The body of a mist cannon guides the air, carries a 166 mm fan on its motor and hangs on a tilt drive. From where tilt axis and air axis cross, with z along the air, the fan turns at 12,000 rpm between z = -74 and -42, its motor (88 mm over the fins, four M4 on a 30 mm circle, leads through a 16 mm pilot) seats at 26, inlet ring and nozzle join at -76 and 108 with four screws each on a 93 mm radius, and an atomiser housing, 71 mm across, is screwed on at 112 with three screws on a 40 mm radius; the drive's 64 mm flange lies 98 mm to the side, with four M4 on a 25 mm radius, a 24 mm pilot, hose and leads through its middle, and an 8 mm stop pin on a 40 mm radius that stands 4.5 mm past it and allows 204 degrees. Hirers pull it with 500 N and hose it down, fingers must not reach the fan from the outlet, and 1,000 are needed a year.

Duct, motor mount and trunnion in one moulding need no alignment, and 1,000 a year carry a tool with two slides. PA6-GF30 gives stiffness and stands washing.

The duct is 192 mm long with a 3 mm wall. It leaves the fan about 2 mm at the tips and tapers slightly.

A central pod of about 70 mm holds the motor, on six vanes 80 mm long that also straighten the air. Eight ribs behind its floor stiffen the seat, because the fan shakes it at 200 Hz. The resonance still has to be tested.

Three rings between the vanes leave gaps of at most 10.7 mm, over 140 mm from the fan. ISO 13857 asks for 100.

The trunnion is a 104 mm drum, cored out round screw bosses and pilot. An arc-shaped rib in it meets the stop pin at both ends of travel. 500 N at the nozzle's end, 224 mm from the tilt axis, press pin and rib together with 500 x 224 / 40 = 2,800 N; on the 3.2 x 4.5 mm of a plain rib's end that would be 194 MPa, and moist PA6-GF30 bears about 100. So the last 15 mm at each end are 12 mm wide, cored to walls of about 4 mm, and faced with a moulded-in plate of zinc-plated S355, 12 x 9 x 4 mm, which a plug of nylon holds. That brings the nylon down to 26 MPa on average; since the pin strikes the plate's outer half, it comes to 2 x 2,800 / (12 x 6.75) = 69 MPa at the rim. The drive's pin must bear the same 2,800 N, 10.25 mm out of its housing, which bends it with 2,800 x 10.25 / 50.3 = 571 MPa. A soft pin would give way, so the drive's designer is asked for a hardened one to ISO 8734, 8 x 24 mm, in a flat-bottomed seat 11.5 mm deep instead of 9.5, which also eases the aluminium round it. Ribs in the duct give the four M4 screws flat seats, and four lugs at each end take the inlet's and nozzle's screws.

CAD program (build123d, mm):

```python
"""Barrel."""

from math import acos, asin, cos, degrees, hypot, radians, sin, tan
from build123d import *

TILT_LIMITS = (-12, 192)
STOP_PIN = (8, 22)
STOP_PIN_R = 40
STOP_END, STOP_PLATE = (12, 15), (9, 4)  # the stop rib's ends, across and along; height and thickness of the steel plates moulded onto them
OUTPUT_BOLT_R = 25
OUTPUT_PILOT = 24
TRUNNION, TRUNNION_D = 98, 104
BODY_Z = (-80, 112)
BODY_R = (88.5, 86.5)
BODY_WALL = 3
LAP = 4
LUG_R, LUG_T, LUG_ANGLES = 93, 4.5, (45, 135, 225, 315)
POD_Z = 26
POD_R = (34.5, 35.5)
VANE_Z = 32
VANES = 6
POD_BOSS_R = 40
POD_RIBS, POD_RIB_H, POD_RIB_T, POD_TUBE_D, POD_BORE = 8, 22, 2.3, 20.6, 16.3  # behind the fan motor's seat
GUARD_RINGS, GUARD_RING_Z = (47.5, 59.5, 71.5), 100
SEAT_RIB_X, SEAT_RIB_W, SEAT_RIB_Z = 80.5, 10, -26  # ribs in the duct under the trunnion screws' washers
FAN_BOLT_R = 15
CUT = Mode.SUBTRACT


def polar(r, count, start=0, centre=(0, 0)):
    return [(centre[0] + r * cos(radians(start + 360 * k / count)), centre[1] + r * sin(radians(start + 360 * k / count))) for k in range(count)]


def outline(points):
    """A flat face through corners (x, y), or (x, y, radius) where the corner is round."""
    ends, edges = [], []
    for k, point in enumerate(points):
        p, a, b = (Vector(*q[:2]) for q in (point, points[k - 1], points[(k + 1) % len(points)]))
        u, v = (a - p).normalized(), (b - p).normalized()
        r, half = point[2] if len(point) > 2 else 0, acos(max(-1, min(1, u.dot(v)))) / 2
        ends.append((p + u * (r / tan(half)), p + (u + v).normalized() * (r / sin(half) - r), p + v * (r / tan(half))) if r else (p, None, p))
    for k, (start, middle, end) in enumerate(ends):
        if (start - ends[k - 1][2]).length > 1e-6:
            edges.append(Edge.make_line(ends[k - 1][2], start))
        if middle is not None:
            edges.append(Edge.make_three_point_arc(start, middle, end))
    face = Face(Wire(edges))
    return face if face.normal_at().Z > 0 else -face


def shrunk(points, d):
    """The corners of an anticlockwise outline, moved inward by d."""
    out = []
    for k, point in enumerate(points):
        p, a, b = (Vector(*q[:2]) for q in (point, points[k - 1], points[(k + 1) % len(points)]))
        u, v = (p - a).normalized(), (b - p).normalized()
        q = p + Vector(-u.Y - v.Y, u.X + v.X) * (d / (1 + u.dot(v)))
        out.append((q.X, q.Y, point[2] - (d if u.cross(v).Z > 0 else -d) if len(point) > 2 and point[2] else 0))
    return out


def box_corners(x0, x1, y0, y1, r=0):
    return [(x0, y0, r), (x1, y0, r), (x1, y1, r), (x0, y1, r)]


def chamfered(profile):
    """A turned profile's points; (r, z, c) is a corner with a chamfer of c."""
    out = []
    for k, p in enumerate(profile):
        for q in (profile[k - 1], profile[(k + 1) % len(profile)]) if len(p) > 2 else (p,):
            share = p[2] / hypot(q[0] - p[0], q[1] - p[1]) if len(p) > 2 else 0
            out.append((p[0] + (q[0] - p[0]) * share, p[1] + (q[1] - p[1]) * share))
    return out


def spin(profile, mode=Mode.ADD):
    """Revolves a profile of (r, z) about z; a third number is a chamfer."""
    return revolve(Plane.XZ * outline(chamfered(profile)), Axis.Z, mode=mode)


def spin_round(profile, mode=Mode.ADD):
    """Revolves a profile of (r, z) about z; a third number is a radius."""
    return revolve(Plane.XZ * outline(profile), Axis.Z, mode=mode)


def slab(points, z0, z1, mode=Mode.ADD, on=Plane.XY):
    return extrude(on.offset(z0) * outline(points), z1 - z0, dir=on.z_dir, mode=mode)


def pegs(places, d, z0, z1, mode=Mode.ADD, on=Plane.XY, top=None):
    """Round bosses or holes of diameter d from z0 to z1; top is the diameter at z1 where they have draft."""
    frames = [Plane(on.from_local_coords((x, y, z0)), on.x_dir, on.z_dir) for x, y in places]
    add([Solid.make_cone(d / 2, top / 2, z1 - z0, f) if top else Solid.make_cylinder(d / 2, z1 - z0, f) for f in frames], mode=mode)


def peg(d, z0, z1, mode=Mode.ADD, on=Plane.XY, top=None):
    pegs([(0, 0)], d, z0, z1, mode, on, top)


def taper(low, z0, high, z1, mode=Mode.ADD, on=Plane.XY):
    """A drafted body between two outlines of the same kind."""
    solid = Solid.make_loft([on.offset(z0) * low.outer_wire(), on.offset(z1) * high.outer_wire()], ruled=True)
    add(solid, mode=mode)
    return solid


OUTPUT_BOLTS = polar(OUTPUT_BOLT_R, 4, 45)
LUG_SPOTS = [(LUG_R * cos(radians(a)), LUG_R * sin(radians(a))) for a in LUG_ANGLES]
LUG_Z = (BODY_Z[0] + LAP, BODY_Z[1] - LAP - LUG_T)
POD_BOSSES = polar(POD_BOSS_R, 3, 90)
FAN_BOLTS = polar(FAN_BOLT_R, 4, 45)
POD_FLOOR = POD_Z + BODY_WALL
POD_NOTCH = 26
TRUNNION_FACE = Plane.YZ
STOP_HALF = 180 - (TILT_LIMITS[1] - TILT_LIMITS[0]) / 2 - degrees(asin((STOP_PIN[0] / 2 + 0.08) / STOP_PIN_R))  # from the stop rib's middle to the plates' faces
STOP_SPAN = degrees(STOP_END[1] / STOP_PIN_R)


def duct(wall, past=0):
    """The barrel's cone, so far inside its skin."""
    rate = (BODY_R[1] - BODY_R[0]) / (BODY_Z[1] - BODY_Z[0])
    return [(0, BODY_Z[0] - past), (BODY_R[0] - wall - rate * past, BODY_Z[0] - past), (BODY_R[1] - wall + rate * past, BODY_Z[1] + past), (0, BODY_Z[1] + past)]


def pod(wall, past=0):
    return [(0, POD_Z + wall), (POD_R[0] - wall, POD_Z + wall, 4 - wall), (POD_R[1] - wall, BODY_Z[1]), *([(POD_R[1] - wall, BODY_Z[1] + past)] if past else []), (0, BODY_Z[1] + past)]


def pod_notch(r):
    """The way for the leads and the hose into the pod."""
    return Solid.make_loft([Plane.XY.offset(z) * outline(box_corners(20, x, -y, y)).outer_wire() for z, x, y in ((BODY_Z[1] - POD_NOTCH, r, 8), (BODY_Z[1] + 1, r + 1, 9))], ruled=True)


def stop_rib(grow, wide=3.2, middle=180, half=STOP_HALF - 10):
    """In the trunnion: the drive's stop pin meets one end of it at each end of the tilt. The plain rib runs into its wide ends."""
    half += degrees(grow / STOP_PIN_R)
    inner, outer = ([Vector(STOP_PIN_R + s * (wide / 2 + grow), 0).rotate(Axis.Z, middle + k * half) for k in (-s, 0, s)] for s in (-1, 1))
    return Face(Wire([Edge.make_three_point_arc(*outer), Edge.make_line(outer[2], inner[0]), Edge.make_three_point_arc(*inner), Edge.make_line(inner[2], outer[0])]))


def stop_seats():
    """Room for the steel plate on each end of the stop rib, the nylon plug that holds it, beyond the pin's reach, and a core behind it against voids."""
    high, thick = STOP_PLATE
    for s in (-1, 1):
        a = radians(180 + s * STOP_HALF)
        end = Plane((TRUNNION, STOP_PIN_R * cos(a), STOP_PIN_R * sin(a)), (1, 0, 0), (0, s * sin(a), -s * cos(a)))  # z runs into the rib
        slab(box_corners(-high, 1, -STOP_END[0] / 2 - 1, STOP_END[0] / 2 + 1), -1, thick, CUT, end)
        pegs([(-6.2, 0)], 3.2, 0, thick + 0.5, on=end, top=2.2)
        pegs(polar(STOP_PIN_R, 1, 180 + s * (STOP_HALF - degrees(9.5 / STOP_PIN_R))), 4, TRUNNION - 12, TRUNNION, CUT, TRUNNION_FACE, 4.4)


def seat_ribs():
    """They run on to the outlet's end with draft, so that the duct's slide draws."""
    return [Solid.make_loft([Plane.XY.offset(z) * outline(box_corners(SEAT_RIB_X - grow, BODY_R[0], y - SEAT_RIB_W / 2 - grow, y + SEAT_RIB_W / 2 + grow)).outer_wire()
                             for z in (SEAT_RIB_Z, BODY_Z[1]) for grow in [(z - SEAT_RIB_Z) / 100]], ruled=True) for y, _ in OUTPUT_BOLTS[:2]]


def pod_ribs():
    """They tie the floor to the pod's wall and to a tube round the leads; every second one stops short of a screw. With the long vanes they should put the
    rocking of motor and fan at 300 Hz, half as much again as the fan's top speed."""
    top = POD_FLOOR + POD_RIB_H
    peg(POD_TUBE_D, POD_FLOOR, top, top=POD_TUBE_D - 0.4)
    for k in range(POD_RIBS):
        rib = box_corners(FAN_BOLT_R + 6 if k % 2 else POD_BORE / 2, POD_R[0] - 1, -POD_RIB_T / 2, POD_RIB_T / 2)
        taper(outline(rib), POD_FLOOR - 1, outline(shrunk(rib, 0.21)), top, on=Plane.XY.rotated((0, 0, 360 * k / POD_RIBS)))
    peg(POD_BORE, POD_Z, top, CUT, top=POD_BORE + 0.5)


corner = LUG_SPOTS[0][0]
with BuildPart() as barrel:
    spin(duct(0))
    peg(TRUNNION_D + 1.2, 60, TRUNNION, on=TRUNNION_FACE, top=TRUNNION_D)
    with BuildPart(mode=Mode.PRIVATE) as pocket:
        peg(TRUNNION_D - 7.2, 60, TRUNNION, on=TRUNNION_FACE, top=TRUNNION_D - 5.6)
        spin(duct(0), CUT)
        pegs(OUTPUT_BOLTS, 9.6, 60, TRUNNION, CUT, TRUNNION_FACE, 8.6)
        peg(OUTPUT_PILOT + 6.4, 60, TRUNNION, CUT, TRUNNION_FACE, OUTPUT_PILOT + 5)
        taper(stop_rib(0.5), 60, stop_rib(0), TRUNNION, CUT, TRUNNION_FACE)
        for s in (-1, 1):
            wide_end = (STOP_END[0], 180 + s * (STOP_HALF - STOP_SPAN / 2), STOP_SPAN / 2)
            taper(stop_rib(0.5, *wide_end), 60, stop_rib(0, *wide_end), TRUNNION, CUT, TRUNNION_FACE)
    add(pocket.part, mode=CUT)
    stop_seats()
    for z in LUG_Z:
        for sx in (-1, 1):
            for sy in (-1, 1):
                slab([(sx * 46, sy * (corner + 6.5)), (sx * (corner + 5), sy * (corner + 4.6), 5), (sx * (corner + 5), sy * 50), (sx * 46, sy * 50)], z, z + LUG_T)
        pegs(LUG_SPOTS, 4.5, z, z + LUG_T, CUT)
    with BuildPart(mode=Mode.PRIVATE) as bore:
        spin(duct(BODY_WALL, 1))
        add(seat_ribs(), mode=CUT)
    add(bore.part, mode=CUT)
    peg(OUTPUT_PILOT - 0.4, 70, TRUNNION, CUT, TRUNNION_FACE, OUTPUT_PILOT + 0.3)
    pegs(OUTPUT_BOLTS, 4.3, SEAT_RIB_X - 2, TRUNNION, CUT, TRUNNION_FACE, 4.8)
    # the motor pod on its guide vanes
    spin_round(pod(0))
    for k in range(VANES):
        vane = Plane.XY.rotated((0, 0, 360 * (k + 0.5) / VANES))
        taper(outline(box_corners(POD_R[0] - 1, BODY_R[1] - 1.5, -0.9, 0.9)), VANE_Z, outline(box_corners(POD_R[0] - 1, BODY_R[1] - 1.5, -1.6, 1.6)), BODY_Z[1], on=vane)
    for r in GUARD_RINGS:  # they keep a finger from the fan
        spin([(r - 1.1, GUARD_RING_Z), (r + 1.1, GUARD_RING_Z), (r + 1.3, BODY_Z[1]), (r - 1.3, BODY_Z[1])])
    pegs(POD_BOSSES, 7, BODY_Z[1] - 14, BODY_Z[1], top=7.4)
    pegs(POD_BOSSES, 2.6, BODY_Z[1] - 11.5, BODY_Z[1], CUT, top=2.85)
    spin_round(pod(BODY_WALL, 1), CUT)
    add(pod_notch(POD_R[1] + 2), mode=CUT)
    pod_ribs()
    pegs(FAN_BOLTS, 4.5, POD_Z, POD_FLOOR, CUT)

result = barrel.part
```
